A 12 kg flat X-ray detector hangs out in front of its lift, and this part carries it.

Datum: the beam's axis, at the height of the detector's mounting bosses; y runs toward the lift.
- Detector below: 300 x 300 mm with its middle at y 25, and four M6 threads at 180 x 180 mm round the beam.
- Lift plate: 250 mm wide and 15 mm thick. Each edge has M6 threads at y 370, at heights of 33, 83 and 133 mm.
- A closing sheet and a cable box hang below on M4 screws and studs at x ±100, y 368 and 280.
- The detector's cables pass at x -50, y 280, through a 44 mm way.
- If the lift meets an obstacle, it pushes the detector up with as much as 2.5 kN.
- A hood leaves 115 mm of height above the detector.
- It must come off the lift with the detector still attached.
- One per system, 200 systems a year.

The load sits 345 mm in front of the lift, which a flat plate would answer by sagging. I fold a U from 5 mm 5052 sheet, an alloy that bends without cracking. It goes over the lift plate, so six M6 screws go in from the sides and detector and tray come away together. An inside width of 250 mm would be the plate's own and leave no play, so a U bent slightly narrow wouldn't go on. I make it 250.5 ±0.3 mm, and the screws draw the walls against the plate.

The side walls follow the bending moment: 45 mm high at the front, under the hood, 100 mm at y 260 and 158 mm at the lift. At y 260 a push under the middle of the detector's front edge, at y -125, gives 2,500 x 385 / 27,300 mm³ = 35 MPa. The worst push, under a front corner at x 150, also twists the open U: of the two walls, 255.5 mm apart, one takes 2,500 x 150 / 255.5 = 1,470 N more and the other as much less. With a sixth of the floor a wall has 11,600 mm³, so this adds 1,470 x 385 / 11,600 = 49 MPa and makes 84 MPa in all; 5052-H32 yields at about 190 MPa.

The floor runs on to the front edge, past all four detector screws. The M4 threads for sheet and box are tapped straight into the 5 mm floor, so no loose nuts are needed. The bends have an inner radius of 7 mm.

CAD program (CadQuery, mm):

```python
"""Detector tray. The brief's datum lies at z = 432 here; x and y are the same."""

import cadquery as cq

CLEAR = {6: 6.6}

CARRIAGE_Y = 423
CARRIAGE_T = 15
RAIL_20 = (20, 17.5, 30, 44, 77, (32, 36), 5)
LIFT_FACE = CARRIAGE_Y - CARRIAGE_T - RAIL_20[2]
LIFT_T = 15
LIFT_W = 250
TRAY_Z, TRAY_T, TRAY_NEAR, TRAY_PORT = 432, 5, -120, (-50, 280)
TRAY_W = LIFT_W + 0.5  # inside width, ±0.3: the play lets a U bent slightly narrow go over the lift plate
SOLE_SCREWS = [(x, 368) for x in (-100, 100)]
TRAY_SCREWS = [(LIFT_FACE - LIFT_T / 2, z) for z in (465, 515, 565)]
DETECTOR_SCREWS = [(x, y) for x in (-90, 90) for y in (-90, 90)]
CABLE_BOX_POSTS = [(x, 280) for x in (-100, 100)]

half, back = TRAY_W / 2 + TRAY_T, LIFT_FACE + 6
length, height = back - TRAY_NEAR, 590 - TRAY_Z
bend = 7

inside = (
    cq.Workplane("XY", origin=(0, TRAY_NEAR, TRAY_Z + TRAY_T))
    .box(TRAY_W, length, height - TRAY_T, centered=(True, False, False))
    .edges("|Y and <Z")
    .fillet(bend)
)
slope = (
    cq.Workplane("YZ")
    .polyline([(TRAY_NEAR, TRAY_Z + 45), (260, TRAY_Z + 100), (330, 590), (330, 700), (TRAY_NEAR, 700)])
    .close()
    .extrude(half, both=True)
)
floor = cq.Workplane("XY", origin=(0, 0, TRAY_Z))

tray = (
    cq.Workplane("XY", origin=(0, TRAY_NEAR, TRAY_Z))
    .box(2 * half, length, height, centered=(True, False, False))
    .edges("|Y and <Z")
    .fillet(bend + TRAY_T)
    .cut(inside)
    .cut(slope)
    .cut(floor.center(*TRAY_PORT).circle(44 / 2).extrude(TRAY_T))
    .cut(cq.Workplane("YZ").pushPoints(TRAY_SCREWS).circle(CLEAR[6] / 2).extrude(half, both=True))
    .cut(floor.pushPoints(DETECTOR_SCREWS).circle(CLEAR[6] / 2).extrude(TRAY_T))
    .cut(floor.pushPoints(CABLE_BOX_POSTS + SOLE_SCREWS).circle(4 / 2).extrude(TRAY_T))
)

result = tray
```
